- Seals a removable cable plug to the top of a solenoid coil: IP65 against dust and washing water, -10 to 50 °C ambient.
- Datum: centre of the coil's flat face, x along it, z up. The face is 35.5 x 26 mm, with an M3 thread at its centre.
- Three blades, 6.3 x 0.8 mm, stand on it: two at (6, ±5.5) lying along x, one at (-8, 0) lying across.
- Plug shell: 34 x 25 mm outside, corners R0.8, rim 1.5 mm thick. A contact plate of 30.8 x 21.8 mm lies flush inside the rim. Both must stand at z = 1.5 when tight.
- Each long side of the shell has an open window at x = 0, 6.4 mm wide, from z = 2.7 to 4.5. A latch lies 1.1 mm behind its outer face.
- The M3 screw pulls about 330 N: 0.2 Nm / (0.2 x 3 mm).
- Valves stand in rows: stay within 16 mm of the centreline.
- 30,000 a year.

Near the coil's face the plug can leak at two places, under its rim and through its side windows, so one piece has to shut both. That takes a floor with a skirt, which I mould in TPE; a flat cut gasket would leave the windows open.

The floor is 1.8 mm thick under the shell's rim and 1.5 mm inside it. The screw therefore squeezes only the rim's band, by 0.3 mm or 17%, until the contact plate lands at z = 1.5 and shares the load. Over the rim's 168 mm² the 330 N can give 2 MPa; over the whole floor it would give only 0.4 MPa.

The skirt rises 3.8 mm above the floor, past the windows. Inside it, two pads of 7.1 x 2.1 mm overlap each window's edges and stand 0.6 mm proud, so they press into the openings but stay 0.5 mm off the latches. The pads are undercuts, which soft TPE lets us strip off the core.

The slots clear the blades by 0.25 mm all round.

The model, in build123d:

```python
"""Plug gasket."""

from build123d import *

EDGE = 0.5
BLADE_W = 6.3
BLADE_T = 0.8
POLES, EARTH = [(6, -5.5), (6, 5.5)], (-8, 0)
BLADES = [Pos(*p) for p in POLES] + [Pos(*EARTH) * Rot(0, 0, 90)]
PLUG_L = 34
PLUG_W = 25
PLUG_EDGE = 0.8
CENTRE_HOLE = 3.4
GASKET_L, GASKET_W, GASKET_H = 37.6, 27.6, 5.6
GASKET_T, GASKET_SQUEEZE, GASKET_PAD = 1.8, 0.3, 0.6
HOLDER_L = 30.8
HOLDER_W = 21.8
HOLDER_T = 3
BARB_W = 6
BARB_Z = 1.2
ON_FLOOR = (Align.CENTER, Align.CENTER, Align.MIN)

with BuildPart() as gasket:
    Box(GASKET_L, GASKET_W, GASKET_H, align=ON_FLOOR)
    fillet(gasket.edges().filter_by_position(Axis.Z, 1, GASKET_H), EDGE)
    with BuildSketch(Plane.XY.offset(GASKET_T)):
        RectangleRounded(PLUG_L, PLUG_W, PLUG_EDGE)
    extrude(amount=GASKET_H, mode=Mode.SUBTRACT)
    # only the shell's rim squeezes it; the holder then lands on the lower field
    with Locations((0, 0, GASKET_T)):
        Box(HOLDER_L, HOLDER_W, 2 * GASKET_SQUEEZE, mode=Mode.SUBTRACT)
    # two pads are squeezed into the shell's windows and shut them
    with Locations(*[(0, side * PLUG_W / 2, GASKET_T - GASKET_SQUEEZE + (BARB_Z + HOLDER_T) / 2) for side in (-1, 1)]):
        Box(BARB_W + 1.1, 2 * GASKET_PAD, HOLDER_T - BARB_Z + GASKET_SQUEEZE)
    Hole(CENTRE_HOLE / 2)
    with Locations(*BLADES):
        Box(BLADE_W + 0.5, BLADE_T + 0.5, 2 * GASKET_H, mode=Mode.SUBTRACT)

result = gasket.part
```
